Fitters reach the cables inside a robot's forearm through a hatch. It needs a lid.

- Seat: a flat machined boss, 290 × 88 mm with 18 mm corners, round an opening of 254 × 52 mm.
- Threads, from the centre of the seat: six M6, 12 mm deep, at x = -125, 0 and 125, y = ±35.
- Between lid and seat lies a 1 mm rubber gasket with the outline of the boss, to be squeezed to 0.8 mm.
- The forearm turns ±300° at up to 170°/s. The lid carries no load from the arm.
- Water, release agent and metal dust strike it from every side.
- It comes off for cable work and must go back on flat.
- 800 a year, one on each robot.

Nothing but the gasket pushes on this lid, yet that sets its thickness and the number of its screws. It is laser cut from 4 mm stainless steel. The lid is taken off and scratched in service, and stainless doesn't rust where the paint is gone.

Squeezing solid rubber by a fifth takes some 0.8 MPa, which is 14 N on each millimetre of an 18 mm land. Under that load each half of a 2 mm lid's width would bow by about 3 mm over the 125 mm between six screws, and the whole squeeze is only 0.2 mm. The gasket would stay loose midway and let water in. Across each end the corner screws stand 70 mm apart, and there even a 4 mm lid would bow by 0.1 mm, half the squeeze. So the lid is 4 mm thick and has six holes more than the boss has threads: four at x = ±62.5, y = ±35, and one in the middle of each end, at x = ±136, y = 0. The bow then falls to 0.03 mm. The gasket's designer is asked for six more 6.6 mm holes at these places, and the forearm's designer for six more M6 threads, 12 mm deep.

Its outline follows the boss, 290 × 88 mm with 18 mm corners. That covers the whole gasket, an 18 mm land on every side of the opening, and leaves no edge standing out to catch a hose as the arm turns.

Twelve 6.6 mm holes give the M6 screws 0.3 mm of play all round, so the lid goes back on without forcing. With M6 × 12 screws, 7.2 mm of thread remains in the boss below lid and gasket. They have button heads to ISO 7380, 3.3 mm high, which pass 129.6 mm from the forearm's axis as it turns. The fixed ring that guides the gripper's hoses comes in to 131.6 mm, so 2 mm stays free. Socket heads, 6 mm high, would reach 132.8 mm and strike it. Tumbling takes the burr off the edges before painting. Whether the lid, with 62.5 mm between screws, seals against a direct jet is to be tested.

CAD program (OpenSCAD, mm):

```openscad
// Tube cover. The centre of the seat lies at x = 478, y = 0; the outer face is at z = 0, the gasket's side at z = 4.

$fn = 96;

eps = 0.01;
clear_m6 = 6.6;

hatch = [290, 88];
hatch_at = [478, 0];
hatch_holes = [
    for (u = [-125, -62.5, 0, 62.5, 125], v = [-35, 35]) [u, v],
    for (u = [-136, 136]) [u, 0]
];
corner_radius = 18;
thickness = 4;

// A rectangle with round corners.
module oblong(size, r) {
    offset(r)
        square([size[0] - 2 * r, size[1] - 2 * r], center = true);
}

// For button heads: socket heads would strike the hose ring as the forearm turns
module tube_cover() {
    difference() {
        linear_extrude(thickness)
            oblong(hatch, corner_radius);
        for (p = hatch_holes)
            translate([p[0], p[1], -eps])
                cylinder(d = clear_m6, h = thickness + 2 * eps);
    }
}

translate(hatch_at)
    tube_cover();
```
